An underwater vehicle hangs from a lifting cross inside the top ring of its frame. The ring is an octagon, 1,060 mm across its flats, with four long sides of 600 mm. This part is one of the four short sides between them.

- The long sides are 40 x 40 x 3 mm tube in 316, hollow and vented. Corners turn through 45°, with all faces flush.
- From the middle of the part, two horizontal M12 bolts pass through at ±75 mm, at mid-height. Each runs in a ready-made steel sleeve, 20 mm outside and 40 long.
- The bolts bring in 7.85 kN vertically at the proof lift.
- A thruster mount is welded to the outer face and needs a flat at least 32 mm high.
- It works flooded in sea water to 6,000 m.
- Eight are needed a year.

The faces must run flush into 40 x 40 x 3 mm tube in 316, so the same tube is the natural choice. It welds to its neighbours without mixing metals in sea water. Its 4 mm corner radius leaves the 32 mm flat for the thruster mount.

It is sawn at 22.5° at both ends, half of each 45° corner, and is 308.7 mm long on its axis. The open mitres let it flood and drain through the vented long sides, so it needs no vents of its own.

Two 20.25 mm holes go through both side walls at ±75 mm and take the sleeves with 0.25 mm of play. The sleeves keep the bolts from crushing the tube. Each bolt brings 3.9 kN at 79 mm from the nearer end: 310 N·m over 4,650 mm³ is 67 MPa, well under the 205 MPa at which 316 yields. Drilling in a jig keeps the holes in line with the cross.

The part in CadQuery (millimetres):

```python
"""Head corner rail."""

from math import radians, sqrt, tan
import cadquery as cq

TUBE = 40
WALL, R = 3, 4
FRAME_FLAT, FRAME_SIDE = 530, 300  # half across the flats, half of a long side
LIFT_SLEEVE_D = 20
INSERT_PLAY = 0.25
LIFT_BOLT = 75

MITRE = 22.5
CORNER_RAIL_L = (FRAME_FLAT - FRAME_SIDE) * sqrt(2) - TUBE * tan(radians(MITRE))

stock = CORNER_RAIL_L + 2 * TUBE
inside = TUBE - 2 * WALL
bore = cq.Workplane("XY").box(stock, inside, inside).edges("|X").fillet(R - WALL)
tube = cq.Workplane("XY").box(stock, TUBE, TUBE).edges("|X").fillet(R).cut(bore)

# mitred ends, the long side at -Y
slope = TUBE * tan(radians(MITRE))
long_x = CORNER_RAIL_L / 2 + slope
short_x = CORNER_RAIL_L / 2 - slope
mitres = (
    cq.Workplane("XY")
    .polyline([(-long_x, -TUBE), (long_x, -TUBE), (short_x, TUBE), (-short_x, TUBE)])
    .close()
    .extrude(TUBE, both=True)
)

# seats of the lift sleeves, across the tube
seats = (
    cq.Workplane("XZ")
    .pushPoints([(-LIFT_BOLT, 0), (LIFT_BOLT, 0)])
    .circle((LIFT_SLEEVE_D + INSERT_PLAY) / 2)
    .extrude(TUBE, both=True)
)

result = tube.intersect(mitres).cut(seats)
```
